- A socket contact that joins one lead of a server fan to one pin of a board header. Any contact may have to carry the full 3.3 A.
- Pin: 0.5 mm square, entering through a 0.6 mm hole.
- Cell in the plug, measured from the nose: starts at 1.0 mm and ends at 12.2 mm. It is 1.44 mm wide at the front and 1.64 mm at the back, and 2.24 mm high at the front and 2.8 mm at the back.
- From 5.4 to 6.7 mm the cell's roof is open. A sprung pawl stands at 6.7 mm, its underside 2.3 mm above the floor, to stop something on the contact from pulling out.
- Lead: 22 AWG stranded copper, attached at the rear before loading.
- About 1 N on each side of the pin, steady for five years at up to 40 °C.
- 3,000,000 a year.

Three million a year calls for a progressive die and one strip thickness. I take 0.25 mm hard-rolled brass C260, plated with gold over nickel so that the resistance stays low at a modest force.

The strip folds into a channel 1.45 mm wide. Two beams reach forward 3.6 mm to a 0.38 mm throat, so the pin pushes each aside by 0.06 mm. That gives about 1 N, and the root sees 0.97 x 3.6 / (1.75 x 0.25² / 6) ≈ 190 MPa, low enough for brass to keep its spring. Together the beams offer 0.87 mm², or 3.8 A/mm² at full current. Their tips flare to 0.72 mm to catch the pin.

Two tabs close over the channel as a hoop, 2.7 mm high and 1 mm long. It stands up into the roof's opening, 0.4 mm higher than the pawl's underside, and the pawl holds it from behind. At the rear, a 2 mm barrel is crimped on the conductor and a 1.3 mm grip on the insulation.

The part in CadQuery (millimetres):

```python
"""Contact. A channel on z = 0, whose two beams reach toward -x and close on the header's pin behind a flared mouth. The plug's nose lies at x = -5.25."""

import cadquery as cq

PAWL_AT = 6.7
CELL_FLOOR = 1
STRIP, STRIP_BEND, CONTACT_W, CONTACT_H = 0.25, 0.2, 1.45, 2.2  # hard-rolled brass; beams and necks keep 0.87 mm2 for the rated 3.3 A
BEAM_ROOT, BEAM_L, BEAM_GAP, FLARE_L, MOUTH = 0.4, 3.6, 0.38, 0.55, 0.72  # each beam presses the pin with 1 N at 190 MPa
BOX_L, HOOP_L, HOOP_H, HOOP_GAP = 1.7, 1, 2.7, 0.04
BARREL_L, GRIP_L, WING_H, WING_GAP, NECK_H = 2, 1.3, (1.9, 2.2), 0.9, 1.55  # conductor barrel and insulation grip for 22 AWG
CONTACT_AT, CONTACT_L = CELL_FLOOR + 0.1 + FLARE_L + BEAM_L, BOX_L + BARREL_L + GRIP_L + 2 * WING_GAP


def wings():
    """Where the conductor barrel and the insulation grip begin and end."""
    return (BOX_L + WING_GAP, BOX_L + WING_GAP + BARREL_L), (CONTACT_L - GRIP_L, CONTACT_L)


def hoop():
    """Where the two tabs that close the box begin and end."""
    back = PAWL_AT - 0.15 - CONTACT_AT
    return back - HOOP_L, back


def contact_side(tab):
    """One wall of the channel in (x, height): a box with the hoop's tab, then the two wings."""
    front, back = hoop()
    box = [(0, CONTACT_H), (front, CONTACT_H), (front, tab), (back, tab), (back, CONTACT_H), (BOX_L, CONTACT_H), (BOX_L, NECK_H)]
    return box + [point for (a, b), h in zip(wings(), WING_H) for point in ((a, NECK_H), (a, h), (b, h), (b, NECK_H))][:-1]


def beam_line():
    """A beam's inner face: root, kink, throat and the tip of its flare."""
    inside = CONTACT_W / 2 - STRIP
    return [(0, inside), (-BEAM_ROOT, inside), (-BEAM_L, BEAM_GAP / 2), (-BEAM_L - FLARE_L, MOUTH / 2)]


bend = STRIP + STRIP_BEND

# the wings are crimped on the lead, to 1 and 1.6 high; they are drawn open
side = (
    cq.Workplane("XZ")
    .polyline([(0, 0), *contact_side(HOOP_H), (CONTACT_L, 0)])
    .close()
    .extrude(CONTACT_W, both=True)
)
gap = cq.Workplane("XY", origin=(0, 0, bend)).box(CONTACT_L, HOOP_GAP, HOOP_H, centered=(False, True, False))
beam = (
    cq.Workplane("XY", origin=(0, 0, bend))
    .polyline(beam_line() + [(x, y + STRIP) for x, y in beam_line()[::-1]])
    .close()
    .extrude(CONTACT_H - bend)
)

contact = (
    cq.Workplane("XY")
    .box(CONTACT_L, CONTACT_W, HOOP_H, centered=(False, True, False))
    .edges("|X")
    .fillet(bend)
    .faces("<X or >X")
    .shell(-STRIP)
    .intersect(side)
    .cut(gap)
    .union(beam)
    .union(beam.mirror("XZ"))
)

result = contact
```
